Two 5 mm motor leads enter a robot's wrist along its bending axis, and this part has to turn with the wrist so that they bend but do not twist. It sits in a 37 mm bore on a shoulder, the datum; a 2.5 mm dowel stands 3 mm out of the shoulder at a radius of 15.5 mm, and a 31 × 36.6 mm wave washer presses toward the shoulder from 3 mm above it with 60 N. From 4 to 34 mm it passes through a fixed 18 mm bore, past which it swings ±110° without touching; the leads, side by side, arrive square to the axis at 50 mm, 30° counterclockwise from the dowel as seen from above, and a cover lies at 59.5 mm. The yearly need is 400.

The sleeve must run through a fixed bore without rubbing, so the tube is 17 mm outside, 0.5 mm clear all round. Its 13 mm bore takes the two leads, 10.2 mm wide together.

At the bottom, a 3 mm flange fits the 37 mm bore and rests on the shoulder under the washer. A 2.7 mm hole in it drops over the dowel, so the sleeve follows the wrist and always faces the same way. No screw is needed, and it lifts out by hand.

The tube ends 55 mm up, 4.5 mm short of the cover. One side of its mouth has a round-bottomed slot 11 mm wide and 13 mm deep, through which the leads turn in. The edges of the bore are chamfered against chafing. Those of the slot need more, as the leads lie only 0.4 mm from its sides and bend across them as the wrist swings: sharp edges would cut into the leads. They have a radius of 0.5 mm, inside and out, which the round bottom lets run on without a corner. It is turned from 6061-T6 bar, and slot and dowel hole are milled afterwards.

The part in CadQuery (millimetres):

```python
"""Lead sleeve. z runs up its axis, and the shoulder that it rests on is at z = 23."""

import math
import cadquery as cq

FIT = 0.04


def polar(r, angle):
    return r * math.cos(math.radians(angle)), r * math.sin(math.radians(angle))


WRIST_BEARING = (25, 37, 7)  # 6805-2RS
SLEEVE_D, SLEEVE_BORE, SLEEVE_Y, SLEEVE_SLOT = 17, 13, (23, 26, 78), (11, 13)
SLEEVE_R = (WRIST_BEARING[1] - FIT) / 2
LEAD_SLEEVE = [(SLEEVE_BORE / 2 + 1, SLEEVE_Y[0]), (SLEEVE_R - 0.5, SLEEVE_Y[0]), (SLEEVE_R, SLEEVE_Y[0] + 0.5), (SLEEVE_R, SLEEVE_Y[1]), (SLEEVE_D / 2, SLEEVE_Y[1]),
               (SLEEVE_D / 2, SLEEVE_Y[2]), (SLEEVE_BORE / 2, SLEEVE_Y[2]),
               (SLEEVE_BORE / 2, SLEEVE_Y[0] + 1)]
# What the rim's two chamfers of 0.5 take off
SLEEVE_RIM = [(SLEEVE_BORE / 2 - 0.5, SLEEVE_Y[2] - 1), ((SLEEVE_BORE + SLEEVE_D) / 4, SLEEVE_Y[2] + 0.5), (SLEEVE_D / 2 + 0.5, SLEEVE_Y[2] - 1),
              (SLEEVE_D / 2 + 0.5, SLEEVE_Y[2] + 1), (SLEEVE_BORE / 2 - 0.5, SLEEVE_Y[2] + 1)]
SLEEVE_ROUND = 0.5  # on the slot's edges, inside and out, as the leads bend across them
# The slot is open at the top and round at the bottom
SLEEVE_MOUTH = (
    cq.Workplane("YZ", origin=(0, 0, SLEEVE_Y[2]))
    .slot2D(2 * SLEEVE_SLOT[0], SLEEVE_SLOT[0], 90)
    .extrude(SLEEVE_D)
) if SLEEVE_SLOT[1] == SLEEVE_SLOT[0] else (
    cq.Workplane("YZ", origin=(0, 0, SLEEVE_Y[2]))
    .slot2D(2 * SLEEVE_SLOT[1], SLEEVE_SLOT[0], 90)
    .extrude(SLEEVE_D)
)
SLEEVE_KEY = (
    cq.Workplane("XY", origin=(0, 0, SLEEVE_Y[0]))
    .pushPoints([polar(15.5, -30)])
    .circle((2.5 + 0.2) / 2)
    .extrude(SLEEVE_Y[1] - SLEEVE_Y[0])
)

result = (
    cq.Workplane("XZ")
    .polyline([(-r, z) for r, z in LEAD_SLEEVE])  # from the side opposite the slot, so that no seam crosses the slot's edges
    .close()
    .revolve(360, (0, 0), (0, 1))
    .cut(SLEEVE_MOUTH)
    .cut(SLEEVE_KEY)
    .edges("not |X")
    .filter(lambda e: SLEEVE_Y[2] - SLEEVE_SLOT[1] - 1 < e.Center().z < SLEEVE_Y[2] - 1)
    .fillet(SLEEVE_ROUND)
    .cut(cq.Workplane("XZ").polyline(SLEEVE_RIM).close().revolve(360, (0, 0), (0, 1)))
)
```
